A robot vacuum cleaner carries a spinning laser scanner in the middle of its deck. This part shields the scanner and lets it see out. Datum: the scanner's axis and the floor of the seat in the deck.

- Seat: 97 mm across, 4.5 mm deep, with a 75.4 mm hole for the scanner.
- Holes for 2.2 mm thread-forming screws at (±31.5, ±31.5).
- Scanner head: 66.6 mm across, top at 24.4 mm, 300 rpm. Its beam leaves at 14 mm through 7 mm lenses. The view ahead matters most.
- A cover plate lies from 4.5 to 7 mm up, with an 82.2 mm hole; it should hide the screws.
- The top carries a glued trim disc, 66.8 × 0.5 mm.
- Nothing above 28 mm.
- If the robot wedges under furniture, it pushes sideways with up to 43 N.
- 100,000 a year.

A cap has to float over a collar with as little as possible between them. I mould both in one piece of ABS, joined by three posts. The window runs from 10.6 to 17.5 mm, the height of the lenses.

The front post is 4.5 mm wide and hides about 7° of view; the two rear ones are 9 mm and hide about 15° each. Together they keep the cap from tilting. If the front post still took all of the 43 N sideways, bending over the 6.9 mm window would give 43 × 6.9/2 over 6.75 mm³, about 22 MPa. ABS bears that.

The cap's lower edge has a radius of 37.4 mm and the collar's bore 37.7 mm. The mould's halves can therefore meet between them and form the window without slides.

Posts clear the head by 1 mm, and the cap's underside by 1.1 mm. A 2 mm flange lies in the seat, and its screw heads end below the cover plate. A recess 0.4 mm deep locates the disc.

The model, in build123d:

```python
"""Turret. x points forward; z counts from the floor under the robot, so the seat's floor lies at z = 72."""

import math
from build123d import *

DRAFT = 0.6  # degrees, on moulded walls
WALL = 2
SIDES = (1, -1)  # left, right
SMALL_CLEAR = 2.5
PLATE_Z = 79
TOP_Z, CAP_R, CAP_Z, DISC_R, DISC_T = 100, 37.4, 89.5, 33.4, 0.5
COLLAR_R, COLLAR_IN, COLLAR_Z = 40.8, 37.7, 82.6
TURRET_POSTS, TURRET_POST_IN = ((0, 4.5), (123, 9), (-123, 9)), 34.3  # angle and width of each; their inner radius
WELL_R, WELL_Z = 48.5, 72  # the turret's seat in the deck
LIDAR_SCREWS = [(a * 31.5, b * 31.5) for a in SIDES for b in SIDES]
ADD = Mode.ADD
CUT = Mode.SUBTRACT
ASIDE = Mode.PRIVATE


def rect(x0, x1, y0, y1, r=0):
    with BuildSketch() as outline:
        with Locations(((x0 + x1) / 2, (y0 + y1) / 2)):
            RectangleRounded(abs(x1 - x0), abs(y1 - y0), r) if r else Rectangle(abs(x1 - x0), abs(y1 - y0))
    return outline.sketch


def shape(points):
    """A closed outline; a third number rounds that corner."""
    with BuildSketch() as outline:
        with BuildLine():
            Polyline(*[p[:2] for p in points], close=True)
        make_face()
        for x, y, *r in points:
            if r:
                fillet(outline.vertices().sort_by_distance((x, y, 0))[0], r[0])
    return outline.sketch


def pad(outline, z0, z1, mode=ADD, draft=DRAFT, on=Plane.XY):
    """Extrudes an outline that is true at z0 and leans in toward z1."""
    way = on.z_dir * math.copysign(1, z1 - z0)
    faces = [on.offset(z0) * face for face in outline.faces()]
    faces = [face if face.normal_at().dot(way) > 0 else -face for face in faces]
    return extrude(faces, abs(z1 - z0), dir=way, taper=draft, mode=mode)


def pegs(spots, d, z0, z1, mode=ADD, draft=DRAFT, on=Plane.XY):
    """Round bosses or cores, d across at z0, that narrow toward z1."""
    high, way = abs(z1 - z0), on.z_dir * math.copysign(1, z1 - z0)
    tip = d / 2 - high * math.tan(math.radians(draft))
    feet = [Plane(on.from_local_coords((x, y, z0)), z_dir=way) for x, y in spots]
    return put([Solid.make_cone(d / 2, tip, high, foot) if draft else Solid.make_cylinder(d / 2, high, foot) for foot in feet], mode)


def holes(spots, d, z0, z1, on=Plane.XY):
    return pegs(spots, d, z0, z1, CUT, 0, on)


def put(solids, mode=ADD):
    if mode != ASIDE:
        add(solids, mode=mode)
    return Compound(list(solids))


def spun(profile, mode=ADD, at=(0, 0), start=0, arc=360):
    """Revolves a half section (r, z) about an upright axis."""
    section = Plane.XZ * (shape(profile) if isinstance(profile, list) else profile).face()
    return put([Pos(*at) * Rot(0, 0, start) * Solid.revolve(section, arc, Axis.Z)], mode)


top = TOP_Z - DISC_T
with BuildPart() as turret:
    spun([(0, top), (DISC_R + 0.15, top), (DISC_R + 0.15, TOP_Z - 0.1), (CAP_R - 0.15, TOP_Z - 0.1, 3.2), (CAP_R, CAP_Z), (CAP_R - WALL, CAP_Z),
          (CAP_R - WALL - 0.12, top - WALL, 1.4), (0, top - WALL)])
    spun([(COLLAR_IN, COLLAR_Z), (COLLAR_IN + 0.9, COLLAR_Z), (COLLAR_IN + 1.3, PLATE_Z + 0.9, 1.5), (COLLAR_R - 0.07, PLATE_Z + 0.1), (COLLAR_R, WELL_Z + WALL),
          (WELL_R - 0.3, WELL_Z + WALL), (WELL_R - 0.3, WELL_Z), (COLLAR_IN + 0.15, WELL_Z)])
    post = spun([(TURRET_POST_IN, top - 1), (CAP_R - WALL, top - 1), (CAP_R - 1, CAP_Z), (CAP_R, CAP_Z), (COLLAR_IN + 0.9, COLLAR_Z), (COLLAR_IN + 0.9, WELL_Z + 3),
                 (COLLAR_IN, WELL_Z + 3), (TURRET_POST_IN + 0.2, COLLAR_Z - 1.5)], ASIDE)
    for angle, width in TURRET_POSTS:  # each runs on as a rib inside cap and collar
        add(Rot(0, 0, angle) * (post & pad(rect(30, 45, -width / 2 - 0.1, width / 2 + 0.1), top, WELL_Z, ASIDE)))
    holes(LIDAR_SCREWS, SMALL_CLEAR, WELL_Z, WELL_Z + WALL)

result = turret.part
```
